Background: this link rolls about its own length, carries a robot's wrist and encloses two drive shafts, one inside the other, 32 mm across. Datum: wrist centre; x runs back along the roll axis, y along the bend axis; millimetres.

- Roll drive: 138 spigot, face at x = 775, twelve M8 on a 112 circle.
- Fixed side of the bend drive: 112 across, face at y = 46, 56 pilot, twelve M8 on an 86 circle. It is full of grease.
- Cross-shaft cartridge: 40 across, flange at y = −37, four M5 on a 51 circle.
- Gauge pins, 6 mm, set the zero of both drives through holes in their cases: one along y at x = 79, z = 0, one along x at y = 95, z = 0.
- Two M10 × 1 grease ports in the nose, at x = 0, above and below. On top, pads for equipment at x = 190, 385 and 655, each with two M6 holes 30 apart.
- Two 35 × 55 × 10 bearings from x = 33 to 53, with a 47 mm seal behind; a 52 × 7 seal at the rear end. The bearings' inner rings must be backed from the rear during pressing.
- Load: 50 kg, 375 beyond the wrist centre, at up to three times its weight.
- The wrist swings past on the −y side: there, stay within 38 of the roll axis at x = 58, and 46 at x = 122.
- Light weight matters. 1,000 a year.

Weight out here loads every joint behind it, so I choose A356 aluminium, sand-cast round one long core. The neck starts at 72 mm across to clear the wrist, grows to 92 to 96 mm along the slim run, and flares to 148 mm at the roll drive. The slim run has 8 mm walls. At its rear end, x = 485, the load gives 3 × 490 N × 0.86 m = 1,264 N m and about 28 MPa.

Nose and root are open, which holds the core at both ends and lets bearings and shafts in. The root is bored 48 mm behind its seal, wide enough for a tube that backs the bearings' inner rings.

Aluminium grows away from a warm steel ring, so the bearing seat is bored 0.03 mm under size. A circlip groove shuts the bearings in. The bend drive's screw holes are blind, 16 mm deep, so its grease cannot leak into the nose.

The model, in CadQuery:

```python
"""Forearm."""

import math
import cadquery as cq

XP, XM, YP, YM, ZP, ZM = (1, 0, 0), (-1, 0, 0), (0, 1, 0), (0, -1, 0), (0, 0, 1), (0, 0, -1)
FOREARM = 1025
DRAFT = 2
STOCK = 3
LEAD_IN = 0.5
PRESS = 0.03
HOME_D = 6  # at the zero of each axis, a gauge pin passes through a reamed hole in each of its two links
PITCH = {3: 0.5, 4: 0.7, 5: 0.8, 6: 1, 8: 1.25, 10: 1.5, 12: 1.75, 16: 2}


def evenly(count, start=0):
    return tuple(start + k * 360 / count for k in range(count))


RED_R_CARRIER, RED_R_FACE, RED_R_CASE_CIRCLE = 138, 45, 190
RED_R_CARRIER_BOLTS = 112, evenly(12)  # circle, angles
RED_B_CARRIER, RED_B_FACE, RED_B_CASE_CIRCLE = 112, -32, 158
RED_B_CARRIER_BOLTS = 86, evenly(12, 15)
B6907_OUTSIDE, B6907_WIDTH = 55, 10
SHAFT_SEAL_OUTSIDE, SHAFT_SEAL_WIDTH = 52, 7
MITRE_SEAL_OUTSIDE = 47
MITRE_CLIP_GROOVE, MITRE_CLIP_SLOT = 58, 2.15  # DIN 472
SHIM = 0.5
CASE_FRONT = -205
NOSE_X, NECK_R, TUBE_R, ROOT_R = -36, 36, 47, 74
ROOT_X = FOREARM + CASE_FRONT - RED_R_FACE
FOREARM_PADS = (190, 54), (385, 54), (655, 80)  # x, z
MITRE_BEARING_X = 33
CARTRIDGE_Y, CARTRIDGE_D, CARTRIDGE_BOLTS = -37, 40, (51, (55, 125, 235, 305))
MITRE_BEARING_END = MITRE_BEARING_X + 2 * B6907_WIDTH
MITRE_CLIP_X, MITRE_SEAT_X = MITRE_BEARING_X - SHIM, MITRE_BEARING_END + SHIM  # shims on both sides of the outer rings set the mesh and leave no end play
SHAFT_SEAL_X = ROOT_X - SHAFT_SEAL_WIDTH - LEAD_IN
ROOT_WALL, ROOT_WAY = 26, 48  # the anvil of the mitre bearings, and after it their seal, go in through the root
THROAT_D, THROAT_END = 41, 62  # the cored ways in root and nose; the mitre seal's seat is bored right through
B_SEAT_Y = 78
B_HOME_Y = 48


def frame(at=(0, 0, 0), out=ZP):
    """The workplane through at that faces out."""
    return cq.Workplane(cq.Plane(at, YP if out[0] else XP, out))


def polar(radius, angle):
    return radius * math.cos(math.radians(angle)), radius * math.sin(math.radians(angle))


def circle_of(circle, angles):
    return [polar(circle / 2, a) for a in angles]


def eased(corners):
    """The points of each corner (u, v, size): one if sharp, three if rounded."""
    out = []
    for k, corner in enumerate(corners):
        here, size = cq.Vector(*corner[:2]), corner[2] if len(corner) > 2 else 0
        if not size:
            out.append([here])
            continue
        a, b = ((cq.Vector(*corners[j % len(corners)][:2]) - here).normalized() for j in (k - 1, k + 1))
        half = a.getAngle(b) / 2
        crown = here + (a + b).normalized() * (size / math.sin(half) - size)
        leg = size / math.tan(half)
        out.append([here + a * leg, crown, here + b * leg])
    return out


def outline(corners, on):
    """Draws the closed outline of the corners on a workplane."""
    stops = eased(corners)
    start = stops[0][-1]
    path = on.moveTo(start.x, start.y)
    for points in stops[1:] + stops[:1]:
        path = path.lineTo(points[0].x, points[0].y)
        if len(points) == 3:
            path = path.threePointArc((points[1].x, points[1].y), (points[2].x, points[2].y))
    return path.close()


def box_corners(u0, u1, v0, v1, radius=0):
    return [(u0, v0, radius), (u1, v0, radius), (u1, v1, radius), (u0, v1, radius)]


def oblong(width, height, radius, on):
    return outline(box_corners(-width / 2, width / 2, -height / 2, height / 2, radius), on)


def spin(profile, on):
    """Revolves corners (radius, z) about the workplane's normal."""
    plane = on.plane
    section = cq.Workplane(cq.Plane(plane.origin, plane.xDir, plane.yDir * -1))
    return outline(profile, section).revolve(360, (0, 0, 0), (0, 1, 0))


def pad(profile, height, edge):
    """A drafted boss with a rounded rim."""
    top = cq.selectors.DirectionMinMaxSelector(profile.plane.zDir)
    return profile.extrude(height, taper=DRAFT).faces(top).edges().fillet(edge)


def fit(out, at, d, depth):
    """The tool for a seat with a lead-in."""
    return spin([(0, -depth), (d / 2, -depth), (d / 2, -LEAD_IN), (d / 2 + LEAD_IN, 0), (0, 0)], frame(at, out))


def tapped(places, m, thread, depth=0, pitch=0):
    """The tool for tapped holes at the places on a workplane."""
    pitch = pitch or PITCH[m]
    tap_drill = round(m - pitch + 0.01, 1)
    core = places.circle(tap_drill / 2).extrude(-(depth or thread + 2 * pitch))
    return core.union(places.circle(m / 2).extrude(-thread))


B_CARRIER_Y = B_SEAT_Y + RED_B_FACE
B_CARRIER_THREAD, B_CARRIER_HOLE = 14, 16  # the holes stay blind above the bores of the nose, and keep the grease of reducer B in
B_SPIGOT, NOSE_PORT_Z = 56, 39
NOSE_PORTS = [((0, 0, out[2] * NOSE_PORT_Z), out) for out in (ZP, ZM)]


def forearm_skin():
    root = ROOT_X + 4 + STOCK
    tube = spin([(0, NOSE_X - STOCK - 1), (NECK_R - 1, NOSE_X - STOCK, 5), (NECK_R, 72, 200), (TUBE_R - 1, 150, 300), (TUBE_R + 1, 485, 300), (ROOT_R, 630, 30),
                 (ROOT_R, root + STOCK), (0, root + STOCK)], frame(out=XP))
    end = cq.Workplane("XZ").polyline([(root + 2.5, 0), (root, 80), (root + 9, 80), (root + 9, -80), (root, -80)]).close().extrude(80, both=True)
    nose = spin([(0, CARTRIDGE_Y - STOCK - 1), (32, CARTRIDGE_Y - STOCK), (33, 2, 12), (RED_B_CARRIER / 2, 24, 8), (RED_B_CARRIER / 2, B_CARRIER_Y + STOCK), (0, B_CARRIER_Y + STOCK + 2)], frame(out=YP))
    # the seams between nose and tube are the only free curves
    forearm = tube.cut(end).union(nose).edges("%BSPLINE").fillet(5)
    for x, z in FOREARM_PADS:  # with a ramp at each end
        foot = oblong(110, 30, 12, frame((x, 0, z - 16))).val()
        top = oblong(46, 22, 9, frame((x, 0, z + STOCK))).val()
        forearm = forearm.union(cq.Workplane(obj=cq.Solid.makeLoft([foot, top])))
    port = pad(frame().circle(13), NOSE_PORT_Z + 2, 2)
    forearm = forearm.union(port).union(port.mirror("XY"))
    # the boss and the ear of the home holes
    forearm = forearm.union(frame((RED_B_CASE_CIRCLE / 2, 30, 0), YP).circle(9).extrude(B_HOME_Y - 30))
    ear = pad(outline(box_corners(ROOT_X - 12, ROOT_X + 2, 60, RED_R_CASE_CIRCLE / 2 + 9, 4), frame()), 10, 2)
    return forearm.union(ear).union(ear.mirror("XY"))


def forearm_core():
    core = spin([(0, -85), (23, -85), (23, 52.5), (THROAT_D / 2, 55.5), (THROAT_D / 2, 59, 2), (28, 65, 6), (28, 78, 20), (38, 150, 200), (40, 485, 200), (66, 630, 100), (66, ROOT_X - ROOT_WALL, 10),
                 (THROAT_D / 2, ROOT_X - ROOT_WALL), (THROAT_D / 2, ROOT_X + 55), (0, ROOT_X + 55)], frame(out=XP))
    core = core.union(frame(out=YP).circle(22).extrude(90))
    for x, z in FOREARM_PADS:
        core = core.cut(pad(oblong(58, 22, 9, frame((x, 0, z - 10), ZM)), 10, 3))
    return core


FOREARM_CUTS = [
    # root face, carrier register, tube shaft seal and way for the anvil
    frame((ROOT_X + 4, 0, 0), XP).circle(ROOT_R + 2).extrude(6),
    fit(XP, (ROOT_X + 4, 0, 0), RED_R_CARRIER, 4),
    fit(XP, (ROOT_X, 0, 0), SHAFT_SEAL_OUTSIDE, ROOT_X - SHAFT_SEAL_X),
    frame((SHAFT_SEAL_X, 0, 0), XP).circle(ROOT_WAY / 2).extrude(-(SHAFT_SEAL_X - ROOT_X + ROOT_WALL + 2)),
    # carrier bolts R
    tapped(frame((ROOT_X, 0, 0), XP).pushPoints(circle_of(*RED_R_CARRIER_BOLTS)), 8, 17),
    # nose, mitre gear bearings and circlip groove
    frame((NOSE_X, 0, 0), XM).circle((B6907_OUTSIDE + 3) / 2).extrude(RED_B_CARRIER / 2 + NOSE_X + 1),
    fit(XM, (NOSE_X, 0, 0), B6907_OUTSIDE - PRESS, MITRE_SEAT_X - NOSE_X),
    frame((MITRE_CLIP_X - MITRE_CLIP_SLOT, 0, 0), XM).circle(MITRE_CLIP_GROOVE / 2).extrude(-MITRE_CLIP_SLOT),
    # mitre seal and its rear lead-in
    fit(XM, (MITRE_SEAT_X, 0, 0), MITRE_SEAL_OUTSIDE, THROAT_END - MITRE_SEAT_X),
    spin([(0, -5), (MITRE_SEAL_OUTSIDE / 2 + 2.5, -5), (MITRE_SEAL_OUTSIDE / 2 + 2.5 - 5 * math.tan(math.radians(30)), 0), (0, 0)], frame((THROAT_END - 2, 0, 0), XM)),
    # reducer B face, pilot and carrier bolts
    frame((0, B_CARRIER_Y, 0), YP).circle(RED_B_CARRIER / 2 + 2).extrude(6),
    fit(YP, (0, B_CARRIER_Y, 0), B_SPIGOT, 34),
    tapped(frame((0, B_CARRIER_Y, 0), YP).pushPoints(circle_of(*RED_B_CARRIER_BOLTS)), 8, B_CARRIER_THREAD, B_CARRIER_HOLE),
    # cartridge face, seat and screws
    frame((0, CARTRIDGE_Y, 0), YM).circle(34).extrude(5),
    fit(YM, (0, CARTRIDGE_Y, 0), CARTRIDGE_D, 20),
    tapped(frame((0, CARTRIDGE_Y, 0), YM).pushPoints(circle_of(*CARTRIDGE_BOLTS)), 5, 10),
    # equipment pads and their holes
    *[frame((x, 0, z)).rect(62, 30).extrude(STOCK + 1) for x, z in FOREARM_PADS],
    *[tapped(frame((x, 0, z)).pushPoints([(-15, 0), (15, 0)]), 6, 11) for x, z in FOREARM_PADS],
    # grease ports
    *[frame(at, out).circle(9).extrude(3) for at, out in NOSE_PORTS],
    *[tapped(frame(at, out).pushPoints([(0, 0)]), 10, 11, 15, 1) for at, out in NOSE_PORTS],
    # home holes
    frame((RED_B_CASE_CIRCLE / 2, B_HOME_Y, 0), YP).circle(HOME_D / 2).extrude(-12),
    frame((ROOT_X + 2, RED_R_CASE_CIRCLE / 2, 0), XP).circle(HOME_D / 2).extrude(-18),
]

part = forearm_skin().cut(forearm_core(), clean=False)
for cut in FOREARM_CUTS:
    part = part.cut(cut, clean=False)

result = part
```
